- The last long link of a robot. It carries a tilting wrist and the wrist's drive.
- Datum: the roll gearbox's output face, x ahead on its axis. The output is 76 mm across, with twelve M4 threads on 57 mm; the fixed case round it is 115 mm.
- The tilt axis crosses at x = 387 mm. The wrist is 87 mm wide and needs 95 mm of clear radius.
- Tilt gearbox on the far side: 72 mm body, 93 mm flange, its seat 52 mm from the middle. Near side: a 60 x 78 x 10 mm bearing, from 47 to 57 mm out, which must not fix the wrist endways.
- The tilt motor, 60 mm square and 98 long, lies crossways, 192 mm from the tilt axis by belt.
- Six leads come through the roll axis.
- Wrist and load bend the root with 72 N m at rest; peak torques are 98 (roll) and 74 N m (tilt).
- Every gram loads the joints behind. 200 a year, no dies.

Light, hollow and few: A356, sand cast with cores for hollow, fork and cable channel.

- Walls are 5 mm, and the cheek that holds the gearbox 7. The 90 mm gap leaves the wrist 1.5 mm a side.
- The far side is open along its length. The core leaves there, motor and belt go in, and a separate cover closes it.
- The near cheek has a plain through bore for the bearing, so its outer ring can slide and the gearbox alone locates the wrist.
- At the root, a skirt covers the gearbox's flange, and a 10 mm web takes the twelve screws. With about 14 N m for the forearm's own weight, twice the resting load is 172 N m. It pulls the worst by 4 x 172 / (12 x 0.057) = 1,000 N, well below an M4's preload.
- Those screws lie deep behind the fork. A trough and 8 mm holes through the walls let a long straight driver reach them.
- A 72 mm wide channel, open beneath, lets the leads turn up into the hollow.

The part in CadQuery (millimetres):

```python
"""Forearm. Here x = 0 lies 253 mm behind the datum, the roll gearbox's output face, so the tilt axis crosses at x = 640; y points to the far side, z up. J4 is the roll axis, J5 the tilt axis."""

import math
import cadquery as cq

WRIST_X = 640
NEAR, FAR, DOWN = [cq.Location((0, 0, 0), (1, 0, 0), angle) for angle in (90, -90, 180)]  # turn z to -y, +y, -z
AHEAD, BEHIND = [cq.Location((0, 0, 0), (0, 1, 0), angle) for angle in (90, -90)]  # turn z to +x, -x


def pos(x, y, z=0):
    return cq.Location((x, y, z))


def spin(angle):
    return cq.Location((0, 0, 0), (0, 0, 1), angle)


def position(at):
    return at.toTuple()[0]


def polar(radius, angle):
    return radius * math.cos(math.radians(angle)), radius * math.sin(math.radians(angle))


def bolt_circle(at, diameter, count, first=0.0):
    return [at * pos(*polar(diameter / 2, first + 360 * k / count)) for k in range(count)]


def pattern(at, xs, ys):
    return [at * pos(x, y) for y in ys for x in xs]


def on(frame, places):
    return [frame * place for place in places]


PITCH = {3: 0.5, 4: 0.7, 5: 0.8, 6: 1, 8: 1.25, 10: 1.5, 12: 1.75}
CLEARANCE = {3: 3.4, 4: 4.5, 5: 5.5, 6: 6.6, 8: 9, 10: 11, 12: 13.5, 16: 18}
DRAFT, STOCK = 1.5, 3  # castings lean from their parting
LEAD = 0.8
NOTCH, NOTCH_DEPTH, GAUGE_PIN = 3, 2, 4  # at an axis' zero a blade fits two facing notches, or a pin two holes


class Reducer:
    def __init__(self, flange, thick, pcd, screws, body, out, face, out_pcd, out_screws, dowel):
        self.flange, self.thick, self.pcd, self.screws, self.body = flange, thick, pcd, screws, body
        self.out, self.face, self.out_pcd, self.out_screws, self.dowel = out, face, out_pcd, out_screws, dowel


ROLL_REDUCER = Reducer(flange=115, thick=9, pcd=102, screws=12, body=90, out=76, face=21, out_pcd=57, out_screws=12, dowel=4)
TILT_REDUCER = Reducer(flange=93, thick=9, pcd=83, screws=8, body=72, out=58, face=20.5, out_pcd=46, out_screws=8, dowel=4)


def case_screws(unit, at):
    return bolt_circle(at, unit.pcd, unit.screws, 180 / unit.screws)


def output_screws(unit, at):
    return bolt_circle(at * pos(0, 0, unit.face), unit.out_pcd, unit.out_screws, 180 / unit.out_screws)


def output_dowel(unit, at):
    return at * pos(unit.out_pcd / 2, 0, unit.face)


BARREL_FRONT = 232
BARREL_NOSE = 124
ROLL_TUBE_FLANGE = 66
BEAM_OUTLINE = ((265, 21, 18, 180, 270), [(324, 3), (365, 3), (406, 1), (447, -3), (487, -9), (528, -18), (569, -32)], (WRIST_X, 0, 63, -136, 110),
                [(590, 70), (550, 82), (509, 90), (468, 96), (428, 100), (387, 102), (346, 102), (308, 102), (284, 99), (264, 85), (253, 63), (248, 40)])
BEAM_CROWN = ((277, 44, 8, 180, 270), [(324, 36), (365, 36), (406, 34), (447, 30), (487, 25), (528, 15), (572, -8)], (WRIST_X, 0, 54, -136, 110),
              [(588, 57), (547, 66), (506, 73), (466, 79), (427, 83), (387, 85), (346, 85), (312, 85), (295, 83), (281, 75), (273, 64), (270, 54)])
BEAM_NEAR, BEAM_FLANK, BEAM_JOINT, BEAM_WALL = -84, -66, 63, 5
SKIRT_X, SKIRT_DEPTH, ROOT_WALL, ROOT_BORE = 234, 13, 10, 40
GUSSET = [(248, -63), (262, -44), (283, -22), (304, -6), (328, 6)]
CHANNEL_END, CHANNEL_WIDTH, CHANNEL_TOP, CHANNEL_HOLE_X, CHANNEL_HOLE = 395, 72, 36, 345, 32  # open beneath
TROUGH_TOP, TROUGH_END, DRIVER_HOLE = 4.5, 550, 8  # a trough and plugged holes let a straight driver reach the J4 screws through the fork
FORK_RADIUS, FORK_GAP, CHEEK_WALL = 100, 90, 7
CAP = 100
CAP_SINK = 2
CAP_MOUTH = 82
CAP_SPIGOT = 3
CAP_PCD = 91
BEARING = (60, 78, 10)
BEARING_Y, BEARING_CORED = -47, 66
CARTRIDGE_EAR = (14, 8, 2.5)
CARTRIDGE_EARS = bolt_circle(cq.Location(), CAP_MOUTH - 2, 2, 95)
COUPLER = pos(522, BEAM_NEAR + 11, 47) * FAR
COUPLER_THREAD = 6
COUPLER_HOLES = pattern(cq.Location(), (0,), (-17, 17))
EAR_DEPTH = CAP_SPIGOT + CARTRIDGE_EAR[2] + 0.3
BELT_PITCH = 3
BELT_TEETH = 160
PULLEY_TEETH = 32
BELT_ANGLE = 166
BELT_CENTRES = (BELT_TEETH - PULLEY_TEETH) * BELT_PITCH / 2
MOTOR_PLATE_SCREWS = (84, 50)
TILT_AXIS = pos(WRIST_X, 0, 0) * NEAR
ROOT = pos(BARREL_FRONT, 0, 0) * AHEAD * spin(180 / ROLL_REDUCER.out_screws)  # two of its screws lie level with the axis
ROOT_FACE = BARREL_FRONT + ROLL_REDUCER.face
CHANNEL_EYE = pos(CHANNEL_HOLE_X, 0, CHANNEL_TOP) * DOWN
FORK_DRIVERS = [pos(WRIST_X - math.sqrt(FORK_RADIUS ** 2 - z ** 2), y, z) * AHEAD for _, y, z in map(position, output_screws(ROLL_REDUCER, ROOT)) if z > TROUGH_TOP]
CHANNEL_DRIVERS = [pos(CHANNEL_END, y, z) * BEHIND for _, y, z in map(position, FORK_DRIVERS)]
SKIRT_ZERO = pos(SKIRT_X, BARREL_NOSE / 2 - 6, 0) * BEHIND * spin(90)
TILT_UNIT = pos(0, FORK_GAP / 2 + CHEEK_WALL + TILT_REDUCER.thick, 0) * TILT_AXIS
BELT_LINE = pos(WRIST_X, 0, 0) * FAR * spin(-BELT_ANGLE)  # x toward the motor, z to the far side
TILT_INPUT = BELT_LINE * pos(0, 0, BEAM_JOINT)
TILT_MOTOR = TILT_INPUT * pos(BELT_CENTRES, 0, 0)
PLATE_SCREWS = pattern(cq.Location(), (-MOTOR_PLATE_SCREWS[0] / 2, MOTOR_PLATE_SCREWS[0] / 2), (-MOTOR_PLATE_SCREWS[1] / 2, MOTOR_PLATE_SCREWS[1] / 2))
BELT_COVER_SCREWS = [pos(x, BEAM_JOINT, z) * FAR * spin(-outward) for x, z, outward in ((257, 30, 180), (300, 94, 96), (385, 95, 90), (545, 76, 76), (671, 46, 56), (671, -46, -56), (560, -21, -110), (375, 10, -92))]
BEARING_SEAT = pos(0, BEARING_Y, 0) * TILT_AXIS
CARTRIDGE = BEARING_SEAT * pos(0, 0, BEARING[2])
NEAR_CAP = pos(WRIST_X, BEAM_NEAR + CAP_SINK, 0) * NEAR
CAP_SCREWS = bolt_circle(cq.Location(), CAP_PCD, 3, 60)
TILT_GAUGE, TILT_GAUGE_DEPTH = NEAR_CAP * pos(CAP_PCD / 2, 0), -BEAM_NEAR - FORK_GAP / 2  # under the cap; the pin enters the wrist when it is straight
GAUGE_RIB, MOUTH_DEPTH = 12, position(CARTRIDGE)[1] - position(NEAR_CAP)[1]  # the gauge hole runs in a rib, shut off from the hollow


def rounded_polygon(corners):
    """A sketch through (u, v) corners; a third number rounds that corner."""
    points = [c[:2] for c in corners]
    sketch = cq.Sketch().polygon(points + points[:1])
    for u, v, radius in (c for c in corners if len(c) == 3):
        sketch = sketch.reset().vertices(cq.selectors.NearestToPointSelector((u, v, 0))).fillet(radius)
    return sketch.reset()


def placed(body, places):
    return cq.Workplane().newObject([body.val().moved(place) for place in places or [cq.Location()]])


def turned(profile, *places):
    """Revolves (diameter, height) corners about the z of each place."""
    sketch = rounded_polygon([(c[0] / 2, *c[1:]) for c in profile])
    return placed(cq.Workplane("XZ").placeSketch(sketch).revolve(360, (0, 0, 0), (0, 1, 0)), places)


def disc(diameter, low, high, *places):
    return turned([(0, low), (diameter, low), (diameter, high), (0, high)], *places)


def drilled(places, diameter, depth, above=0):
    return disc(diameter, -depth, above, *places)


def bored(places, diameter, depth):
    """A seat with a lead-in chamfer."""
    return turned([(0, -depth), (diameter, -depth), (diameter, -LEAD), (diameter + 2 * LEAD, 0), (0, 0)], *places)


def tap_drill(size):
    return round(size - PITCH[size] + 0.001, 1)


def drill_depth(size, depth):
    return depth + math.ceil(2 * PITCH[size])


def tapped(places, size, depth):
    """A blind thread, with the tap drill's run-on below it."""
    core, deep = tap_drill(size), drill_depth(size, depth)
    return turned([(0, -deep), (core, -deep), (core, -depth), (size, -depth), (size, 0), (0, 0)], *places)


def prism(sketch, low, high, *places):
    return placed(cq.Workplane("XY", origin=(0, 0, low)).placeSketch(sketch).extrude(high - low), places)


def rectangle(x0, x1, y0, y1):
    return rounded_polygon([(x0, y0), (x1, y0), (x1, y1), (x0, y1)])


def oblong(length, width):
    return cq.Sketch().slot(length - width, width)


def notched(place, length):
    """A zero notch, along the place's x."""
    return prism(oblong(length + NOTCH, NOTCH), -NOTCH_DEPTH, NOTCH_DEPTH + 1, place * pos(length / 2, 0))


def dowel_hole(unit, at):
    """The link's H7 hole for the dowel of that reducer's output."""
    return drilled([output_dowel(unit, at)], unit.dowel, 0, unit.dowel)


def between(a, b, share):
    return [between(u, v, share) for u, v in zip(a, b)] if isinstance(a, (tuple, list)) else a + (b - a) * share


def link_wire(outline, z, inset=0.0, kink=False):
    """A link's outline at a height, drawn in by inset. Its sides leave the round ends smoothly, or the second with a kink."""

    def rim(end, angle, by=inset):
        x, y = polar(end[2] - by, angle)
        return cq.Vector(end[0] + x, end[1] + y, z)

    ends, edges = outline[0::2], []
    for k, ((x, y, r, first, last), points) in enumerate(zip(ends, outline[1::2])):
        other = ends[1 - k]
        row = [rim(ends[k], last, 0), *[cq.Vector(*p, z) for p in points], rim(other, other[3], 0)]
        inward = [cq.Vector(0, 0, 1).cross(((b - a).normalized() + (c - b).normalized()).normalized()) for a, b, c in zip(row, row[1:], row[2:])]
        ways = [cq.Vector(*polar(1, last + 90), 0), cq.Vector(*polar(1, other[3] + 90), 0)]
        if kink:
            ways[1 - k] = (row[-1] - row[-2] if k == 0 else row[1] - row[0]).normalized()
        edges += [cq.Edge.makeThreePointArc(rim(ends[k], first), rim(ends[k], (first + last) / 2), rim(ends[k], last)),
                  cq.Edge.makeSpline([rim(ends[k], last), *[p + n * inset for p, n in zip(row[1:], inward)], rim(other, other[3])], tangents=ways)]
    return cq.Wire.assembleEdges(edges)


def crown_wires(outline, crown, flank, top, inset=0.0, kink=False):
    """The sections over which a link's flank rolls over into its crown."""
    return [link_wire(between(outline, crown, share), flank + (top - flank) * rise, inset * (1 - 0.5 * rise), kink) for share, rise in ((0, 0), (0.13, 0.34), (0.37, 0.63), (0.67, 0.85), (1, 1))]


def skin(*stages):
    """One solid from lofts that follow on from each other."""
    lofts = [cq.Solid.makeLoft(wires, len(wires) == 2) for wires in stages]
    return lofts[0].fuse(*lofts[1:], glue=True)


def lean(height):
    return abs(height) * math.tan(math.radians(DRAFT))


def beam_wire(y, inset=0.0):
    return link_wire(BEAM_OUTLINE, -y, inset, kink=True)


def beam_body(wall, far):
    crown = crown_wires(BEAM_OUTLINE, BEAM_CROWN, -BEAM_FLANK - wall / 2, -BEAM_NEAR - wall, wall + lean(BEAM_FLANK), kink=True)
    widest = beam_wire(0, wall)
    return cq.Workplane(obj=skin([beam_wire(far, wall + lean(far)), widest], [widest, crown[0]], crown).moved(NEAR))


def channel_block(grow=0.0, top=CHANNEL_TOP, corner=14):
    """The open channel under the forearm: x down, y across, z along J4."""
    half = CHANNEL_WIDTH / 2 + grow
    return rounded_polygon([(90, -half), (90, half), (-top - grow, half, corner + grow), (-top - grow, -half, corner + grow)])


def forearm_form():
    rear = SKIRT_X - STOCK - 1
    scoop = []
    for y in (-70, 0, 70):
        curve = [cq.Vector(x - lean(y), y, z + lean(y)) for x, z in GUSSET]
        corners = [curve[-1], cq.Vector(400, y, curve[-1].z), cq.Vector(400, y, -80), cq.Vector(curve[0].x, y, -80), curve[0]]
        scoop.append(cq.Wire.assembleEdges([cq.Edge.makeSpline(curve), *[cq.Edge.makeLine(a, b) for a, b in zip(corners, corners[1:])]]))
    root = (
        disc(BARREL_NOSE, rear, GUSSET[-1][0] + 6, AHEAD)
        .intersect(prism(rounded_polygon([(rear, 0), (rear + lean(70), -70), (400, -70), (400, 70), (rear + lean(70), 70)]), -70, 70))
        .cut(cq.Workplane(obj=cq.Solid.makeLoft(scoop, True)))
    )
    return beam_body(0, BEAM_JOINT + STOCK).union(root)


def forearm_room():
    gap = FORK_GAP / 2
    return (
        beam_body(BEAM_WALL, BEAM_JOINT + STOCK + 1)
        .cut(turned([(0, -gap - CHEEK_WALL - 2), (BEARING[1] + 30, -gap - CHEEK_WALL - 2), (BEARING[1] + 40, -gap - CHEEK_WALL + 1), (2 * (FORK_RADIUS + BEAM_WALL), -gap - CHEEK_WALL + 1, 3), (2 * (FORK_RADIUS + BEAM_WALL), gap + BEAM_WALL, 3),
                     (BEARING[1] + 28, gap + BEAM_WALL), (BEARING[1] + 14, BEARING[2] - BEARING_Y), (0, BEARING[2] - BEARING_Y)], TILT_AXIS))
        .cut(prism(channel_block(BEAM_WALL), SKIRT_X, CHANNEL_END + BEAM_WALL, AHEAD))
        .cut(prism(channel_block(BEAM_WALL, TROUGH_TOP, 3), CHANNEL_END, TROUGH_END, AHEAD))
        .cut(disc(BARREL_NOSE + 1, SKIRT_X, ROOT_FACE + ROOT_WALL - 3, AHEAD))
        .cut(disc(CAP + 8, -8, 4, NEAR_CAP))
        .cut(disc(13, -16, 6, *BELT_COVER_SCREWS))
        .cut(prism(cq.Sketch().rect(13, 110), -14, 6, *pattern(TILT_MOTOR, (-MOTOR_PLATE_SCREWS[0] / 2, MOTOR_PLATE_SCREWS[0] / 2), (0,))))
        .cut(prism(rectangle(BEARING_CORED / 2, CAP, -GAUGE_RIB / 2, GAUGE_RIB / 2), 2 - TILT_GAUGE_DEPTH, 0, NEAR_CAP))
        .cut(disc(10, -8, 0, *on(COUPLER, COUPLER_HOLES)))
        .union(disc(CAP_MOUTH - 5, -MOUTH_DEPTH, CAP_SINK + 1, NEAR_CAP))
        .union(disc(BEARING_CORED, -gap - 12, gap + 14, TILT_AXIS))
    )


def forearm_openings():
    """The fork, the channel and the mouth of the root."""
    seat = ROOT_FACE + ROOT_WALL + 2
    return (
        turned([(0, -FORK_GAP / 2), (2 * FORK_RADIUS - 2, -FORK_GAP / 2, 5), (2 * FORK_RADIUS + 1, 0), (2 * FORK_RADIUS - 2, FORK_GAP / 2, 5), (0, FORK_GAP / 2)], TILT_AXIS)
        .union(prism(channel_block(), seat, CHANNEL_END, AHEAD))
        .union(prism(channel_block(0, TROUGH_TOP, 3), CHANNEL_END, TROUGH_END, AHEAD))
        .union(turned([(0, SKIRT_X - STOCK - 2), (ROLL_REDUCER.flange - 4, SKIRT_X - STOCK - 2), (ROLL_REDUCER.flange - 4, SKIRT_X + SKIRT_DEPTH - STOCK), (ROOT_BORE - 6, SKIRT_X + SKIRT_DEPTH - STOCK), (ROOT_BORE - 6, seat + 1), (0, seat + 1)], AHEAD))
    )


mouth = pos(SKIRT_X, 0, 0) * BEHIND
forearm = forearm_form().cut(forearm_room()).cut(forearm_openings())

# root: the skirt covers the J4 reducer, and the pilot sits on its output
forearm = (
    forearm
    .cut(drilled([mouth], BARREL_NOSE + 6, 0, STOCK + 2))
    .cut(drilled([mouth], ROLL_REDUCER.flange + 2, SKIRT_DEPTH))
    .cut(drilled([mouth], ROLL_REDUCER.body + 3, ROOT_FACE - 3 - SKIRT_X))
    .cut(bored([pos(ROOT_FACE - 3, 0, 0) * BEHIND], ROLL_REDUCER.out, 3))
    .cut(drilled([mouth], ROOT_BORE, 35))
    .cut(disc(ROLL_TUBE_FLANGE + 1, ROOT_FACE + ROOT_WALL, ROOT_FACE + ROOT_WALL + 5, AHEAD))
    .cut(drilled(output_screws(ROLL_REDUCER, ROOT), CLEARANCE[4], 0, ROOT_WALL))
    .cut(dowel_hole(ROLL_REDUCER, ROOT))
    .cut(notched(SKIRT_ZERO, 9))
    .cut(drilled(FORK_DRIVERS + CHANNEL_DRIVERS, DRIVER_HOLE, BEAM_WALL + 3, 3))
    .cut(drilled([CHANNEL_EYE], CHANNEL_HOLE, BEAM_WALL + 1))
)

# far side: joint face, J5 reducer and motor plate
seat = TILT_UNIT * pos(0, 0, TILT_REDUCER.thick) * DOWN
forearm = (
    forearm
    .cut(prism(rectangle(235, 715, -70, 110), -BEAM_JOINT - STOCK - 2, -BEAM_JOINT, NEAR))
    .cut(tapped(BELT_COVER_SCREWS, 4, 10))
    .cut(tapped(on(TILT_MOTOR, PLATE_SCREWS), 5, 10))
    .cut(tapped(on(COUPLER, COUPLER_HOLES), 4, COUPLER_THREAD))
    .cut(drilled([seat], TILT_REDUCER.flange + 3, 0, 12))
    .cut(bored([seat], TILT_REDUCER.body, CHEEK_WALL + 1))
    .cut(drilled(case_screws(TILT_REDUCER, seat), 4, CHEEK_WALL + 1))
)

# near side: bearing seat and cap
forearm = (
    forearm
    .cut(drilled([NEAR_CAP], CAP + 1, 0, CAP_SINK + 1))
    .cut(bored([NEAR_CAP], CAP_MOUTH, MOUTH_DEPTH))
    .cut(drilled(on(NEAR_CAP, CAP_SCREWS), 3, 9))
    .cut(prism(oblong(*CARTRIDGE_EAR[:2]), -EAR_DEPTH, 0, *on(NEAR_CAP, CARTRIDGE_EARS)))
    .cut(drilled([TILT_GAUGE], GAUGE_PIN, TILT_GAUGE_DEPTH))
    .cut(bored([CARTRIDGE], BEARING[1], BEARING[2] + 3))
)

result = forearm
```
